Job: close the right end of two cylinders in a pneumatic swivel head, hold their stop screws and take in the air. Datum: the middle of the face on the housing; y to the rear, z up, t outward.
- Cylinders of 22 mm at y = ±19, z = 0; 8 bar. Pistons may run 0.6 mm past the face.
- On each cylinder's axis, a stop screw M8 × 1 with a plain head 9.9 × 5.6 mm inside, sealed by an O-ring on the head. Its tip lies at t = 0, adjustable by 0.55 mm either way, and takes 730 N outward. A lock nut sits outside.
- Two M5 throttle valves, 8.8 mm across, on the outer face. Each feeds the cylinder on its side and a 5 mm housing airway at y = ±8.2, z = 13.5. The airway's O-ring, 8 mm across, lies in the housing and needs a flat face on the cover.
- Housing threads M4 at y = ±27.5, z = −13.7 and y = 0, z = ±13.5; 4 mm dowel at y = 1.5.
- Keep within z = ±18.5. Drillings: ten diameters at most.
- 600 a year.

The stop screws set the thickness. The head needs a 10 mm plain bore down to t = 6.3, which leaves 0.7 mm behind it for the outward setting. Another 6.7 mm is threaded, so the cover is 13 mm thick. The screw has a 1.6 mm run-out groove behind its head, so 5.8 mm of thread carries the 730 N, or 5.25 mm at the outermost setting. I mill it from 6061-T6 flat bar and hard anodise it.

The valves sit at y = ±9.5, z = 14, almost in line with the housing's airways, and a 3.2 mm hole from the inner face meets each valve's drilling. For the cylinder on that side, a cross drilling at t = 4.5 leads to a riser at y = ±11. The riser is 3.3 mm across and 31.8 mm deep, 9.6 diameters, and a 2.5 mm hole opens from it into the chamber. Plugs close the outer ends.

The screw heads are sunk 4.4 mm, so the outer face stays clear for valves and lock nuts.

CAD program (CadQuery, mm):

```python
"""Right cover."""

import math
import cadquery as cq

PITCH = {2: 0.4, 3: 0.5, 4: 0.7, 5: 0.8, 6: 1.0}
CLEARANCE = {2: 2.2, 3: 3.4, 4: 4.5, 6: 6.6}
DRILL_POINT = 118
LEAD_IN = 0.4
CHANNEL_D = 3.2  # air drillings
CORD = 1.5  # of all O-rings
SEAT_DEPTH = 1.15  # squeezes a face ring by 23%
DOWEL_D = 4
DOWEL_FREE = DOWEL_D + 0.02
DOWEL_FREE_DEPTH = 5.5
PLUG_THREAD = {3: 4.1, 4: 5.4, 5: 6.5}
SPOT_D, SPOT_DEPTH = 6, 1.2  # spot face for an M5 plug on a chamfered edge
HOUSING_HEIGHT = 37
HOUSING_CHAMFER = 3
HOUSING_DEPTH = 66
SIDE_Y = HOUSING_DEPTH / 2
TOP_Z = HOUSING_HEIGHT / 2
BORE_Y = 19
CHANNEL_Z = 14
VALVE_Y = 9.5
AIRWAY_MOUTH = (8.2, 13.5)
COVER_DOWEL = (1.5, 0)  # off centre, so that no cover fits upside down
RIGHT_THICK = 13
COVER_DROP = 0.3  # keeps the top clear of the part that stands on the housing and overhangs the cover
COVER_RING_D = 23
COVER_SEAT_D = COVER_RING_D + 2 * CORD
PISTON_ROOM_D, PISTON_ROOM_DEPTH = 22.6, 1.6
LINK_D = 2.5  # from a cross drilling into a chamber
RIGHT_SCREWS = [(-27.5, -13.7), (27.5, -13.7), (0, -13.5), (0, 13.5)]
RIGHT_SINK_D, RIGHT_SINK_DEPTH = 7.5, 4.4
RIGHT_CROSS_X = 4.5
RIGHT_PORT_DEPTH = 6.5
RISER_Y, VALVE_THREAD = 11, 5.5
STOP_D = 8
STOP_SEAT_D, STOP_SEAT_DEPTH = 10, 6.3  # the plain bore in which the head runs


def cut_on(body, tool, normal, *points):
    """Cuts the tool into a face that looks along normal, at each of the points."""
    for p in points:
        body = body.cut(tool.val().moved(cq.Plane(origin=p, normal=normal).location))
    return body


def point_length(d):
    return d / 2 / math.tan(math.radians(DRILL_POINT / 2))


def core(d):
    """Tap drill of a coarse thread."""
    return round(d - PITCH[d], 2)


def turned(*points):
    """A round tool from its half section, as radius and z."""
    return cq.Workplane("XZ").polyline(points).close().revolve(360, (0, 0, 0), (0, 1, 0))


def sink(d, depth):
    """A flat-bottomed round recess."""
    return cq.Workplane("XY").circle(d / 2).extrude(-depth)


def drill(d, depth):
    """A blind hole with the drill's point; depth is that of its full diameter."""
    return turned((0, 0), (d / 2, 0), (d / 2, -depth), (0, -depth - point_length(d)))


def tap(d, thread, depth=None):
    """A tapped blind hole, drilled two pitches deeper unless it goes on as an airway."""
    return drill(core(d), depth or thread + 2 * PITCH[d]).union(sink(d, thread))


def lead_in(d, width=LEAD_IN, length=None):
    length = length or width
    return turned((0, 0), (d / 2 + width, 0), (d / 2, -length), (0, -length))


def dowel_hole(d, depth):
    """Reamed to depth, drilled 0.6 deeper."""
    return drill(DOWEL_D - 0.2, depth + 0.6).union(sink(d, depth)).union(lead_in(d))


def bar_outline(drop=0):
    """Section of housing and covers, as y and z."""
    half = [(SIDE_Y - HOUSING_CHAMFER, -TOP_Z), (SIDE_Y, HOUSING_CHAMFER - TOP_Z), (SIDE_Y, TOP_Z - HOUSING_CHAMFER), (SIDE_Y - HOUSING_CHAMFER + drop, TOP_Z - drop)]
    return half + [(-y, z) for y, z in reversed(half)]


AIRWAY_PORTS = [(side * AIRWAY_MOUTH[0], AIRWAY_MOUTH[1]) for side in (-1, 1)]
RIGHT_CROSS_DEPTH, RISER_DEPTH = SIDE_Y - VALVE_Y - 0.5, TOP_Z + CHANNEL_Z - 0.7


def cover_face(body, inward):
    """What both covers have on the housing's side: ring seats, room for the pistons' ends, dowel hole."""
    normal = (inward, 0, 0)
    bores = [(0, -BORE_Y, 0), (0, BORE_Y, 0)]
    body = cut_on(body, sink(COVER_SEAT_D, SEAT_DEPTH), normal, *bores)
    body = cut_on(body, sink(PISTON_ROOM_D, PISTON_ROOM_DEPTH), normal, *bores)
    return cut_on(body, dowel_hole(DOWEL_FREE, DOWEL_FREE_DEPTH), normal, (0, *COVER_DOWEL))


cover = cq.Workplane("YZ").polyline(bar_outline(COVER_DROP)).close().extrude(RIGHT_THICK)
cover = cover_face(cover, -1)
cover = (
    cover.copyWorkplane(cq.Workplane("YZ", origin=(RIGHT_THICK, 0, 0)))
    .pushPoints(RIGHT_SCREWS)
    .cboreHole(CLEARANCE[4], RIGHT_SINK_D, RIGHT_SINK_DEPTH)
)
cover = (
    cover.copyWorkplane(cq.Workplane("ZY"))
    .pushPoints([(0, -BORE_Y), (0, BORE_Y)])
    .cboreHole(STOP_D, STOP_SEAT_D, STOP_SEAT_DEPTH)
)
cover = cut_on(cover, lead_in(STOP_SEAT_D), (-1, 0, 0), (PISTON_ROOM_DEPTH, -BORE_Y, 0), (PISTON_ROOM_DEPTH, BORE_Y, 0))

# each valve feeds an airway of the housing straight on, and its own chamber by a cross drilling and a riser
cover = cut_on(cover, tap(5, VALVE_THREAD), (1, 0, 0), (RIGHT_THICK, -VALVE_Y, CHANNEL_Z), (RIGHT_THICK, VALVE_Y, CHANNEL_Z))
cover = cut_on(cover, drill(CHANNEL_D, RIGHT_PORT_DEPTH), (-1, 0, 0), *[(0, *p) for p in AIRWAY_PORTS])
cross = tap(5, SPOT_DEPTH + PLUG_THREAD[5], RIGHT_CROSS_DEPTH).union(sink(SPOT_D, SPOT_DEPTH))
for side in (-1, 1):
    cover = cut_on(cover, cross, (0, side, 0), (RIGHT_CROSS_X, side * SIDE_Y, CHANNEL_Z))
cover = cut_on(cover, tap(4, PLUG_THREAD[4], RISER_DEPTH), (0, 0, -1), (RIGHT_CROSS_X, -RISER_Y, -TOP_Z), (RIGHT_CROSS_X, RISER_Y, -TOP_Z))
cover = cut_on(cover, drill(LINK_D, RIGHT_CROSS_X), (-1, 0, 0), (0, -RISER_Y, 0), (0, RISER_Y, 0))

result = cover
```
